An induction heater for bearings closes its core with a 14.5 kg iron yoke, which swings 90° on an upright pin and lifts off it. This part carries the yoke on the pin. Measure from the pin's axis, and heights from the pole faces.

- Pin: 20 mm diameter, top at 56 mm. Two bushes 20 × 23 × 15 mm run on it, at 5 to 20 and 40 to 55 mm, and need a 23 H7 seat.
- Thrust washer: 26 mm outside, top at 4.5 mm. It lies on a 26 mm collar whose top is at 2.5 mm.
- Yoke arm: S355, 10 mm thick, from 3 to 60 mm high, its end face 14.5 mm from the axis.
- The pin must end up square to the yoke's ground underside.
- Worst case, 130 kg left hanging on the open yoke: 315 N m and 1,420 N downwards.
- Grease and steel swarf about.
- 400 a year.

The bore has to be square to a yoke that is welded first, and welding pulls parts out of line. So I turn the sleeve from S355 round bar, which welds well to the S355 arm, and cut bore and recess only after the yoke is welded and ground.

The outside is 29 mm, to meet the arm's end. The length is 57 mm, the arm's height, so the seam can run all the way up.

The 23 H7 bore is cut from below and leaves a 3 mm wall. The bush centres stand 35 mm apart, so each bush takes 315,000 / 35 = 9,000 N, or 9,000 / (20 × 15) = 30 N/mm².

A recess of 26.3 × 1.5 mm in the lower end takes the thrust washer. The rim then hangs 0.5 mm above the collar, so the weight rests on the washer alone, and the rim covers most of its edge against swarf. A 0.3 mm chamfer at the recess's floor leads both bushes in.

The top stays closed. If the bore went right through, swarf would land on the pin's end, 1 mm above the upper bush, and work down into it. The pin ends 4 mm below the sleeve's top, so the bore stops at 58 mm, 2 mm above the pin, under a lid 2 mm thick. Both bushes are pressed in from below, the upper one first. The 3 mm between it and the lid give the boring tool its run-out, and a puller room to grip a worn bush. Air escapes through the bushes' play on the pin as the yoke is lowered.

The part in build123d (millimetres):

```python
"""Hinge sleeve. Bored square to the yoke's ground face after welding.
Origin: in the pin's axis, on the sleeve's lower end, 3 mm above the pole faces."""

from build123d import *

UP = (Align.CENTER, Align.CENTER, Align.MIN)
BELOW = (0, 0, -1)
YOKE_H = 60
ARM_LIFT = 3
SLEEVE_D = 29
SLEEVE_L = YOKE_H - ARM_LIFT
SLEEVE_LID_T = 2  # left above the bore, to keep swarf off the pin and the upper bush
COLLAR_D = 26
COLLAR_T = 2.5
SLEEVE_CHAMFER = 0.3
THRUST_T = 2
THRUST_TOP = COLLAR_T + THRUST_T
RECESS_D, RECESS_DEPTH = COLLAR_D + 0.3, THRUST_TOP - ARM_LIFT
BUSH_D = 23


def facing(point, normal, x_dir=None):
    """A place at a point with its z along the normal."""
    return Plane(origin=point, x_dir=x_dir, z_dir=normal).location


with BuildPart() as sleeve:
    Cylinder(SLEEVE_D / 2, SLEEVE_L, align=UP)
    with Locations(facing((0, 0, 0), BELOW)):  # 23 H7 for ISO 3547 bushes, and the thrust washer's recess
        CounterBoreHole(BUSH_D / 2, RECESS_D / 2, RECESS_DEPTH, SLEEVE_L - SLEEVE_LID_T)
    ends = sleeve.edges().filter_by(GeomType.CIRCLE).group_by(Axis.Z)
    chamfer(ends[0] + ends[-1] + [ends[1].sort_by(SortBy.RADIUS)[0]], SLEEVE_CHAMFER)

result = sleeve.part
```
